- Job: hold a battery holder on top of a small robot so that it comes out by hand but stays in when the robot is knocked.
- Datum: the top of four posts at (±24.25, ±28.25) mm, each with an M3 thread, 5.5 across flats.
- Holder: 57 mm along x, 62.6 along y; its two walls that face ±y are 11.35 high. With cells it weighs about 110 g.
- Its leads leave through the floor at (15.5, -17), going down.
- The motor cans lie 1.15 mm below the post tops; nothing may hang lower.
- An upright rod, 6.35 across, stands at x = -36.5, y = 0.
- Parked cars reach 50 °C.
- 200 a year.

The leads go straight down, so the tray is a frame with an open bottom. A ledge 4 mm thick carries the holder's edges, and a boss at each post takes a countersunk M3 screw. The heads must be sunk because the holder stands on them.

PETG suits the walls, which have to spring. They are 1.7 mm thick, and one barb on each wall that faces ±y, 12 mm long, reaches 0.4 mm over the holder. The barb's underside slopes at 45°. That centres the holder across its 2.5 mm of play, lets it out with a pull and prints without support.

Along x the holder has 0.6 mm of play in all. Outside, the tray measures 61 × 68.5 × 17.5 mm and passes the rod with 2.8 mm to spare. It prints on its ledge with the walls upright.

The part in build123d (millimetres):

```python
"""Tray."""

from build123d import *

M3_CLEAR = 3.4
M3_SINK = 6.8  # countersink for ISO 10642
LEAD_IN = 0.3
SLIP = 0.02
POST_X = 24.25
POST_Y = 28.25
TRAY_L, TRAY_W, TRAY_H, TRAY_R, TRAY_WALL = 61, 68.5, 17.5, 3.2, 1.7
LEDGE_W, LEDGE_T, TRAY_BOSS_R, TRAY_BLEND_R = 2.4, 4, 6, 2
HOLDER_W = 62.6
HOLDER_WALL = 1.2
CELL_D = 14.3
CELL_H = HOLDER_WALL + CELL_D / 2
HOLDER_SIDE_H = CELL_H + 3
BARB, BARB_L = 0.4, 12  # a barb on each side wall of the tray reaches this far over the holder
SIDES = (-1, 1)
CORNERS = [(sx, sy) for sx in SIDES for sy in SIDES]
POSTS = [(sx * POST_X, sy * POST_Y) for sx, sy in CORNERS]

opening_l, opening_w = TRAY_L - 2 * (TRAY_WALL + LEDGE_W), TRAY_W - 2 * (TRAY_WALL + LEDGE_W)
with BuildPart() as tray:
    with BuildSketch():
        RectangleRounded(TRAY_L, TRAY_W, TRAY_R)
    extrude(amount=TRAY_H)
    with BuildSketch(Plane.XY.offset(LEDGE_T)):
        RectangleRounded(TRAY_L - 2 * TRAY_WALL, TRAY_W - 2 * TRAY_WALL, TRAY_R - TRAY_WALL)
    extrude(amount=TRAY_H, mode=Mode.SUBTRACT)
    with BuildSketch() as opening:
        Rectangle(opening_l, opening_w)
        with Locations(*POSTS):
            Circle(TRAY_BOSS_R, mode=Mode.SUBTRACT)
        fillet([v for v in opening.vertices() if abs(abs(v.X) - opening_l / 2) < 1e-3 or abs(abs(v.Y) - opening_w / 2) < 1e-3], TRAY_BLEND_R)
    extrude(amount=LEDGE_T, mode=Mode.SUBTRACT)
    with Locations(*[(x, y, LEDGE_T) for x, y in POSTS]):
        CounterSinkHole(M3_CLEAR / 2, M3_SINK / 2, LEDGE_T, 90)
    # the barbs' 45 degree undersides centre the holder and keep it down; the walls spring aside to let it in and out
    wall, tip, catch = TRAY_W / 2 - TRAY_WALL, HOLDER_W / 2 - BARB, LEDGE_T + HOLDER_SIDE_H + BARB + SLIP
    with BuildSketch(Plane.YZ):
        Polygon((wall, catch - wall + tip), (wall, TRAY_H), (tip + 2 * BARB, TRAY_H), (tip, catch + LEAD_IN), (tip, catch), align=None)
        mirror(about=Plane.YZ)
    extrude(amount=BARB_L / 2, both=True)

result = tray.part
```
